Each side of a robot's shoulder has an open pocket with a joint's screws and cables in it, and this cover closes it against steam, fat and daily wiping. The pocket's flat rim follows two circles, 59 mm and 42 mm in radius with centres 102 mm apart, joined by tangents; from the larger circle's centre, with x towards the smaller, M3 threads 8 mm deep lie at (60, ±43) and (138, 0). Cables stand up to 13 mm above the rim near the smaller circle's centre. The cover carries no load, both sides take the same piece, and 400 are needed a year.

The cover must clear 13 mm of cable, shed water and fat, and leave nothing for a cloth to catch.

I mould it in ABS and paint it. A crowned shape over this outline would need a die in sheet metal.

It follows the rim exactly and rises to 21 mm in a curve that steepens towards the edge, so that fat runs off. The wall is 2.5 mm, which leaves 18.5 mm inside at the middle.

The three M3 screws sit in wells whose floors are 4 mm thick, right on the shoulder's threads. A 10 mm screw thus gets 6 mm of thread, and tightening it does not bend the dome. The wells' walls are about 1.5 mm, well under the cover's 2.5 mm, to keep sink marks off the outside. They have 2° of draft. The outline is symmetrical about its long axis, so one mould serves both sides.

A bare joint would not keep steam out, and the larger end reaches 119 mm past the line of the nearest two screws, with no screw to hold it down. So before the cover is screwed on, the rim gets a 2 mm bead of neutral-cure silicone all round, which seals the joint and holds that end. The end is taped down until the bead has set.

Left open, the wells would hold fat and catch a cloth. They are about 8 mm wide and up to 14 mm deep, and on the side towards the cover's edge a round well's wall would run out to a sharp lip of about 30°. There I end the wall in a flat, 8 mm above the rim and at least 1 mm wide. A rounded lip would leave the filling a thin edge that peels. The two sides of each cut, about 5 mm high, are still drawn upright and must get 2° of draft in the mould, like the wells.

Each well is filled over its screw. First comes a plug of closed-cell foam, cut aslant to lie 3 mm under the dome, then the same silicone, smoothed flush with the dome. The foam keeps the screw's socket clean. It also keeps the silicone thin, which sets only about 3 mm deep in a day and would take weeks in a full well. To open the cover, the fillings and the bead are cut, and both are renewed afterwards.

CAD program (FreeCAD, mm):

```python
"""Shoulder cover."""

import FreeCAD as App
import Part
from FreeCAD import Vector
from math import radians, sqrt, tan

UP = Vector(0, 0, 1)
CLEAR = {2.5: 2.9, 3: 3.4, 4: 4.5, 5: 5.5, 6: 6.6, 8: 9, 10: 11}
POCKET_DRAFT = 2
COVER_WALL = 2.5
COVER_SCREW = 3
COVER_HIGH = 21
COVER_EDGE = 20
CHEEK_BIG, CHEEK_SMALL, CHEEK_LENGTH = 59, 42, 102
CHEEK_SCREWS = [(60, -43), (60, 43), (138, 0)]
EDGE_WAYS = (-80, 80, 0)  # from each screw to the nearest edge, in degrees
WELL_LIP = 8  # towards the edge the wells' walls end at this level, in a flat; foam and silicone fill the wells flush


def boss(d, low, high, spots):
    """Cast bosses or core prints: d across at their low end, with draft."""
    wide = d / 2 + (high - low) * tan(radians(POCKET_DRAFT))
    return [Part.makeCone(d / 2, wide, high - low, Vector(x, y, low)) for x, y in spots]


def link_outline(big, small, length, z):
    """Two circles and the lines that touch both."""
    c = (big - small) / length
    s = sqrt(1 - c * c)
    a = Vector(big * c, -big * s, z)
    b = Vector(length + small * c, -small * s, z)
    tip = Vector(length + small, 0, z)
    d = Vector(length + small * c, small * s, z)
    e = Vector(big * c, big * s, z)
    heel = Vector(-big, 0, z)
    return Part.Wire([
        Part.LineSegment(a, b).toShape(),
        Part.Arc(b, tip, d).toShape(),
        Part.LineSegment(d, e).toShape(),
        Part.Arc(e, heel, a).toShape(),
    ])


def cover_screw_pillars(spots, high):
    return boss(9.6, -0.5, high, spots)


def cover_screw_wells(spots, high):
    holes = [Part.makeCylinder(CLEAR[COVER_SCREW] / 2, 4, Vector(x, y, 0)) for x, y in spots]
    return boss(7, 4, 4 + high, spots) + holes


CROWN = [(0, 0), (0.3, 0.04), (0.58, 0.17), (0.8, 0.4), (0.94, 0.7), (1, 1)]  # shares of the height and of the edge


def cheek_outline(inset, z):
    return link_outline(CHEEK_BIG - inset, CHEEK_SMALL - inset, CHEEK_LENGTH, z)


def crown_loft(inset, edge, high):
    sections = [cheek_outline(inset + f * edge, z * high) for z, f in CROWN]
    return Part.makeLoft(sections, True, False, False, 8)


def dome_room():
    room = crown_loft(COVER_WALL, COVER_EDGE - 1, COVER_HIGH - COVER_WALL)
    for pillar in cover_screw_pillars(CHEEK_SCREWS, COVER_HIGH):
        room = room.cut(pillar)
    return room


def dome():
    """A crowned cover: a loft, hollowed by a smaller one."""
    cover = crown_loft(0, COVER_EDGE, COVER_HIGH).cut(dome_room())
    for well in cover_screw_wells(CHEEK_SCREWS, COVER_HIGH):
        cover = cover.cut(well)
    return cover


def make_shoulder_cover():
    cover = dome()
    for (x, y), angle in zip(CHEEK_SCREWS, EDGE_WAYS):  # a round well would run out to a sharp lip here
        flat = Part.makeBox(10, 6, COVER_HIGH, Vector(0, -3, 0))
        place = App.Placement(Vector(x, y, WELL_LIP), App.Rotation(UP, angle))
        cover = cover.cut(flat.transformed(place.toMatrix()))
    return cover


result = make_shoulder_cover()
Part.show(result)
```
